A centrifugal blower in an air shower draws 0.32 m³/s, and this part must lead the air smoothly into its wheel; 250 are wanted a year. Heights are from the outer face of the scroll's front plate, positive toward the incoming air. The plate has a 345 mm opening, through which the 335 mm wheel is taken out, and six M5 threads on a 365 mm circle. The wheel turns at 2,800 rpm. Its inlet neck has a bore of 246, straight from −13.5 down to −19, and then flares outward. A motor 150 mm across stands in the middle of the inlet. A flat wire guard is held by the same six screws and needs a flat face to lie on. The air has only passed a coarse filter.

The part is a bell mouth: a flat flange that turns into a short throat. For 250 a year I have it spun from 1 mm DC01 over a former, then drilled in a jig and powder coated.

The flange is 385 across, so it covers the 345 opening and leaves 10 mm outside the screw circle. It unscrews to let the wheel out.

The throat is 240 outside and reaches to −19. That puts it 5.5 mm inside the wheel's neck with 3 mm of gap all round, so nothing rubs if the motor rocks slightly. The price is a leak: the gap has π × 243 × 3 = 2,290 mm², and with some 650 Pa across it, about half of what the wheel gives, 0.65 × 0.00229 × √(2 × 650/1.2) = 0.049 m³/s flows back. The wheel has to move that 15% on top of the 0.318 m³/s. The bore is 238; between it and the motor the air runs at 0.318/0.0268 = 12 m/s. A 15 mm radius on the air side leads it round the corner.

CAD program (OpenSCAD, mm):

```openscad
// Inlet ring. A bell mouth that reaches into the impeller's eye.

$fn = 240;

THROAT_D = 240;
THROAT_H = 19;
THROAT_R = 14;
INLET_D = 385;
INLET_PCD = 365;
INLET_T = 1;
CLEAR_5 = 5.5;  // clearance hole for an M5 screw
INLET_SCREWS = [for (k = [0:5]) 30 + k * 60];  // angles on the pitch circle
BEND_STEPS = 16;

// Points of an arc about a centre, from one angle to another.
function arc(centre, r, from, to) =
    [for (k = [0:BEND_STEPS])
        let (a = from + (to - from) * k / BEND_STEPS)
        centre + r * [cos(a), sin(a)]];

// Section of the folded sheet, as radius and height.
module section() {
    bend = [THROAT_D / 2 + THROAT_R, -THROAT_R];
    polygon(concat(
        [[THROAT_D / 2 - INLET_T, -THROAT_H]],
        arc(bend, THROAT_R + INLET_T, 180, 90),
        [[INLET_D / 2, INLET_T], [INLET_D / 2, 0]],
        arc(bend, THROAT_R, 90, 180),
        [[THROAT_D / 2, -THROAT_H]]
    ));
}

// Holes along z, reaching so far to each side of the flange's lower face.
module holes(d, angles, reach = 5) {
    for (a = angles)
        rotate([0, 0, a])
            translate([INLET_PCD / 2, 0, 0])
                cylinder(d = d, h = 2 * reach, center = true, $fn = 96);
}

difference() {
    rotate_extrude() section();
    holes(CLEAR_5, INLET_SCREWS);
}
```
